We need a cover for the front right corner of a tracked slope mower's welded frame. It keeps grass and stones out and carries no working load.

Measure x outward from the machine's middle, y rearward, z up from the ground. The neighbours are:

- The crossbar's flat top, at z 228, reaching back to y −529. A notch for the bumper leg, open to the rear, interrupts it from x 321 to 369.
- A bumper leg, a 38 mm tube with its axis at y −550. The axis passes x 344 at z 228 and x 235 at z 397; above that it bends inward on a radius of 76 mm.
- The side plate, x 422 to 430, with its front edge at y −529. Its top edge climbs rearward from about z 280 to z 334 at y −414.
- The removable wing above. Its lower edge runs from (269, −528, 399) to (432, −410, 345) and must stay free.

The panel joins the steel frame for good, before painting. Build 300 a year.

The gap has two faces: an upright one behind the bumper leg, and a sloping one over the side plate. One sheet with one fold closes both, so there is no seam at the exposed corner. I use 2 mm DC01, laser-cut and folded, then welded to crossbar and side plate and coated with the frame.

The upright part has its front face at y −531, where it touches the back of the tube. It stands on the crossbar at z 228, where it is welded from the notch outward, and reaches up to z 422. Its inner edge follows the leg's slant, 4 mm past the tube's axis, so the tube hides it. At the top, where the leg bends away, the edge ends 6 mm short of the axis, still behind the tube.

The fold runs from (272, 392) to (430, 280) in x and z and turns the sheet by 69°. Behind it lies a triangle that ends at (430, −412, 337), on the side plate's top edge. Its free edge stays 6 to 9 mm below the wing's, so the wing lifts off without touching it. The tightest place is the wing's front tip, which hangs only 1.2 mm behind the upright part: hold that part against the tube while it is welded, and keep its back free of spatter there. The inside bend radius is 2 mm.

The part in build123d (millimetres):

```python
"""Right corner panel. It is the left panel mirrored, so it lies at negative x: the brief's outward x is -x here. y and z are the brief's."""

import math
from functools import cache
from build123d import *

SIDE_X = 430
FRONT_Y = -531
BAR_TOP = 228
HOOP_Z = 432
HOOP_X = 212
HOOP_SLOPE = 57
CORNER = [(272, FRONT_Y, 392), (SIDE_X, FRONT_Y, 280), (SIDE_X, -412, 337)]
SKIN = 2
WING_TIP = (266, -527)


def sides_of(points):
    return list(zip(points, [*points[1:], points[0]]))


def inward(points, by):
    """An outline with each side moved in by one distance, or by one for each side."""
    by = by if isinstance(by, list) else [by] * len(points)
    points = [Vector(p) for p in points]
    normal = normal_of(points)
    ways = [normal.cross(b - a).normalized() for a, b in sides_of(points)]
    moved = []
    for k, p in enumerate(points):
        u, v, c = ways[k - 1], ways[k], ways[k - 1].dot(ways[k])
        moved.append(p + (u * (by[k - 1] - c * by[k]) + v * (by[k] - c * by[k - 1])) / (1 - c * c) if abs(c) < 0.99999 else p + v * by[k])
    return moved


def normal_of(points):
    return sum((a.cross(b) for a, b in sides_of(points)), Vector()).normalized()


def folded(facets, t, outside, r=None):
    """Sheet, t thick behind a chain of flat facets, with a bend where two share a side. r: the inside radius, or one for each bend."""
    facets = [[Vector(p) for p in f] for f in facets]
    radii = r if isinstance(r, list) else [r or t] * len(facets)
    if normal_of(facets[0]).dot(Vector(outside)) < 0:
        facets[0].reverse()

    def shared(j):
        for i in range(j):
            for m, (a, b) in enumerate(sides_of(facets[i])):
                e = (b - a).normalized()
                for n, (c, d) in enumerate(sides_of(facets[j])):
                    lo, hi = sorted(((c - a).dot(e), (d - a).dot(e)))
                    if max((c - a).cross(e).length, (d - a).cross(e).length) < 1e-4 and min(hi, (b - a).length) - max(lo, 0) > 1:
                        yield i, m, n, e, (d - c).dot(e) > 0

    back, bends = [[0] * len(f) for f in facets], []
    for j in range(1, len(facets)):
        if next(shared(j))[4]:
            facets[j].reverse()
        for i, m, n, e, _ in shared(j):
            u, v = normal_of(facets[i]), normal_of(facets[j])
            reach = -radii[j - 1] - t if u.cross(v).dot(e) > 0 else radii[j - 1]
            back[i][m] = back[j][n] = abs(reach) * math.tan(math.radians(u.get_angle(v) / 2))
            bends.append((i, m, j, n, e, u, v, reach))
    flats = [inward(f, b) for f, b in zip(facets, back)]
    solids = [Solid.extrude(Face(Wire.make_polygon(f)), normal_of(f) * -t) for f in flats]
    for i, m, j, n, e, u, v, reach in bends:
        (a, b), (d, c) = sides_of(flats[i])[m], sides_of(flats[j])[n]
        rolled = abs(reach) > 8 * t  # a rolled bend's ends follow the outline
        lo, hi = (min(0, (c - a).dot(e)) - 2, max((b - a).length, (d - a).dot(e)) + 2) if rolled else (max(0, (c - a).dot(e)), min((b - a).length, (d - a).dot(e)))
        section = Face(Wire.make_polygon([a + e * lo, a + e * hi, a + e * hi - u * t, a + e * lo - u * t]))
        bend = Solid.revolve(section, u.get_angle(v), Axis(a + u * reach, u.cross(v)))
        for p, q, way in ((a, c, e), (b, d, -e)) if rolled else ():
            cut = (q - p).cross(u + v)
            bend = bend.split(Plane(p, z_dir=cut * cut.dot(way)))
        solids.append(bend)
    return solids[0].fuse(*solids[1:]).clean()


def hoop_x(z):
    """The middle of the hoop's leg at a height."""
    return HOOP_X + (HOOP_Z - z) / math.tan(math.radians(HOOP_SLOPE))


@cache
def make_left_corner():
    z = HOOP_Z - 10
    front = [(hoop_x(BAR_TOP) - 4, FRONT_Y, BAR_TOP), (SIDE_X, FRONT_Y, BAR_TOP), CORNER[1], CORNER[0], (WING_TIP[0] - 4, FRONT_Y, z), (hoop_x(z) - 4, FRONT_Y, z)]
    with BuildPart() as corner:
        add(folded([front, CORNER], SKIN, (0, -1, 0)))
    return corner.part


result = mirror(make_left_corner(), Plane.YZ)
```
